Between a robot's collar and its moving head there must be a white neck that hides the mechanism and cables. Take the head's tilt axis as zero height. The collar has a 76.6 mm round opening and, below it, two bosses facing down at 75.6 mm under the axis, 46 mm to each side, with 2.3 mm pilot holes. Inside turns a spindle flange of 68 mm diameter, whose top is 62 mm under the axis. The head's lower opening, 28 mm under the axis, is 89 mm wide; it reaches 54 mm to the front and 51 mm to the back, and 34 mm behind the axis it is still 61 mm wide. It nods 15 degrees each way and pans 45. The neck stands still, carries no load but a touch, and may not rub or show a gap. Production is 100 a year.

The sleeve lives between two moving things, so clearances set its diameters. Outside it is 76 mm, which passes the collar with 0.3 mm a side and leaves the head's opening 6.5 mm at the sides. The closest point is obliquely behind: with the head tipped back 15 degrees, just under 2 mm is left there. Inside it is 72 mm, 2 mm clear of the turning flange. That makes a 2 mm wall, enough for a part that is only touched.

Its height follows from the nod. With the head tipped back 15 degrees, the front of its opening rises to about 13 mm under the axis. The sleeve ends at 6 mm under it, so its rim stays hidden.

It goes in from below. A flat foot, 2 mm thick, 14 mm wide and 104 mm long, lies against the collar's bosses, and two 3.4 mm holes take tapping screws where nobody sees them.

Resin printing makes tube and foot in one piece without a tool, and gives a smooth surface to paint white.

The part in CadQuery (millimetres):

```python
"""Neck sleeve, upright. Zero height is the foot's underside, 77.6 under the head's tilt axis.
NECK_TOP and COLLAR_BOSS_Z are heights above the floor, where the axis stands at 1290."""

import cadquery as cq

NECK_D = 76
NECK_TOP = 1284
SLEEVE_SCREW_X = 46
COLLAR_BOSS_Z = 1214.4

sleeve = (
    cq.Workplane("XY")
    .slot2D(2 * SLEEVE_SCREW_X + 12, 14)
    .extrude(2)
    .union(cq.Workplane("XY").circle(NECK_D / 2).extrude(NECK_TOP - COLLAR_BOSS_Z + 2))
    .faces(">Z")
    .workplane(origin=(0, 0, 0))
    .hole(NECK_D - 4)
    .pushPoints([(SLEEVE_SCREW_X, 0), (-SLEEVE_SCREW_X, 0)])
    .hole(3.4)
)

result = sleeve
```
